Design the housing that closes the back of a size 17 stepper motor with a through-going screw. Measure from its rear face, positive toward the stator.

1. The stator's face is at 9.7: 42.2 mm square, bore 26.5. Bearing and bore must be coaxial for a 0.05 mm air gap.
2. The bearing is 19 mm outside and 7 wide, from 2.3 to 9.3. Its outer race pushes rearward with up to 380 N. Its inner race, 12.7 mm across, turns.
3. A 10 mm sleeve turns inside and ends at 1.0. The rotor's core on it, 26.4 mm across, begins at 11.2.
4. Four countersunk M3 screws on a 31 mm square, heads 6.72 mm, must not stand proud.
5. Coils, board and leads reach to 2.5, outside 28 mm diameter and within an octagon 39 mm across its upright flats and 38 across the slanted ones.
6. On one side a lead guide passes through the wall. It is 9.28 mm wide at the stator's face and 8.48 wide 7.65 mm further back. Its ears, 12 mm wide and from 2.9 to 7.1, lie behind the wall, up to 19.65 mm from the axis, and can shift 0.25 mm inward. The wall must hold them when the leads are pulled.
7. Make 30,000 a year.

Coaxial fits and a deep coil room suggest a casting with a few turned surfaces, so the bell is die-cast in A380. Rim, spigot and bearing seat are then turned in one chucking.

The spigot, 26.493 mm, stands 0.9 mm into the stator. The bearing rests on a shoulder at 2.3 mm. Inside 16.6 mm diameter the shoulder is relieved by 0.5 mm, so the turning inner race touches nothing. The remaining ring carries 380 N at under 8 MPa. A 13 mm hole clears the sleeve by 1.5 mm all round.

The notch for the lead guide is 8.7 mm wide at its floor and opens toward the rim with sides leaning 3°. The die's halves shut along these leaning faces, so no side core is needed.

The screw holes are 3.4 mm, with 90° countersinks wide enough to sink the heads 0.1 mm. The floor is 1.8 mm, which leaves 0.7 mm to the leads.

The model, in build123d:

```python
"""Rear bell."""

from math import cos, radians, sin, sqrt, tan
from build123d import *

FRAME = 42.2
HOLE_SQUARE = 31
FRONT_L, STACK_L, REAR_L = 9.3, 21, 9.7
STACK_END = FRONT_L + STACK_L
BODY_L = STACK_END + REAR_L
TIE_HOLE = 3.4
TIE_HEAD = 6.72
TIE_SINK = 0.1
BELL_CHAMFER, BELL_CORNER_R = 4.5, 2
OUTER_DRAFT, INNER_DRAFT = 1, 2  # the dies' draft
EDGE_R = 0.8
REAR_FLOOR = 1.8
FLOOR_R = 0.8
POCKET_FLAT, POCKET_DIAGONAL, POCKET_R = 19.9, 19.4, 2  # from the axis, at the rim
HUB_D = 27.1  # at the rim
REAR_SPIGOT = 0.9
SPIGOT_UNDERCUT = 0.25
SLIP = 0.007  # the middle of both bands: spigots 26.5 0/-0.014 in the stator, seats 19 +0.014/0 for the bearings
LEAD_IN = 0.3
REAR_HOLE, REAR_RELIEF_D = 13, 16.6
NOTCH_W, NOTCH_L, NOTCH_DRAFT = 8.7, 4, 3  # for the lead guide, at its floor; the die's halves shut along its leaning sides
BORE = 26.5
BEARING_D = 19
BEARING_W = 7
REAR_BEARING_X = 30.7


def polar(radius, angle):
    return radius * cos(radians(angle)), radius * sin(radians(angle))


def turned(point, angle):
    (a, b), (c, s) = point, polar(1, angle)
    return a * c - b * s, a * s + b * c


def slope(angle):
    return tan(radians(angle))


CORNER_HOLES = [turned((HOLE_SQUARE / 2, HOLE_SQUARE / 2), a) for a in range(0, 360, 90)]


def octagon_points(flat, diagonal):
    """An octagon by the distances of its upright and its slanted sides from the axis."""
    side = diagonal * sqrt(2) - flat
    return [turned(p, a) for a in range(0, 360, 90) for p in ((flat, side), (side, flat))]


def frame_points(corner):
    return octagon_points(FRAME / 2, (FRAME - corner) / sqrt(2))


def outline(points, radius=0, grow=0):
    with BuildSketch() as sketch:
        Polygon(*points, align=None)
        if grow:
            offset(amount=grow, kind=Kind.INTERSECTION)
        if radius:
            fillet(sketch.vertices(), radius)
    return sketch.sketch


def section(points):
    """A half section (radius, z), to be revolved about z."""
    with BuildSketch(Plane.XZ) as sketch:
        Polygon(*points, align=None)
    return sketch.sketch


def bell_shell(length, floor, face_stock=0, rim_stock=0):
    """The die casting's body: outer face on z = 0, a drafted skirt, and the room for the coils round the hub."""
    rim = length + rim_stock
    with BuildPart() as room:
        with BuildSketch(Plane.XY.offset(rim)):
            add(outline(octagon_points(POCKET_FLAT, POCKET_DIAGONAL), POCKET_R, rim_stock * slope(INNER_DRAFT)))
        extrude(amount=floor - rim, taper=INNER_DRAFT)
        with Locations((0, 0, floor)):
            Cone(HUB_D / 2 + (length - floor) * slope(INNER_DRAFT), HUB_D / 2 - rim_stock * slope(INNER_DRAFT), rim - floor,
                 align=(Align.CENTER, Align.CENTER, Align.MIN), mode=Mode.SUBTRACT)
        fillet(room.edges().group_by(Axis.Z)[0], FLOOR_R)
    with BuildPart() as shell:
        with BuildSketch(Plane.XY.offset(rim)):
            add(outline(frame_points(BELL_CHAMFER), BELL_CORNER_R, rim_stock * slope(OUTER_DRAFT)))
        extrude(amount=-rim - face_stock, taper=OUTER_DRAFT)
        fillet(shell.edges().group_by(Axis.Z)[0], EDGE_R)
        add(room.part, mode=Mode.SUBTRACT)
    return shell.part


def add_spigot(length, spigot):
    """Centres a bell in the stator's bore; the hub is faced back round it, so that the rim alone bears."""
    r, root, top = (BORE - SLIP) / 2, length - SPIGOT_UNDERCUT, length + spigot
    revolve(section([(0, root), (HUB_D / 2 + 1, root), (HUB_D / 2 + 1, length), (0, length)]), Axis.Z, mode=Mode.SUBTRACT)
    revolve(section([(0, root), (r, root), (r, top - LEAD_IN), (r - LEAD_IN, top), (0, top)]), Axis.Z)


def seat_points(bottom, top):
    r = (BEARING_D + SLIP) / 2
    return [(r, bottom), (r, top - LEAD_IN), (r + LEAD_IN, top), (0, top)]


def notch(rim_stock=0):
    with BuildPart() as cut:
        with BuildSketch(Plane.XY.offset(REAR_FLOOR)), Locations((POCKET_FLAT, 0)):
            Rectangle(NOTCH_L, NOTCH_W)
        extrude(amount=REAR_L - REAR_FLOOR + rim_stock, taper=-NOTCH_DRAFT)
    return cut.part


shoulder = BODY_L - REAR_BEARING_X - BEARING_W
with BuildPart() as bell:
    add(bell_shell(REAR_L, REAR_FLOOR))
    add_spigot(REAR_L, REAR_SPIGOT)
    revolve(section([(0, 0), (REAR_HOLE / 2, 0), (REAR_HOLE / 2, REAR_FLOOR), (REAR_RELIEF_D / 2, REAR_FLOOR), (REAR_RELIEF_D / 2, shoulder),
                     *seat_points(shoulder, REAR_L + REAR_SPIGOT)]), Axis.Z, mode=Mode.SUBTRACT)
    add(notch(), mode=Mode.SUBTRACT)
    with Locations(Plane.XY.reverse()), Locations(*CORNER_HOLES):
        CounterSinkHole(TIE_HOLE / 2, TIE_HEAD / 2 + TIE_SINK, counter_sink_angle=90)

result = bell.part
```
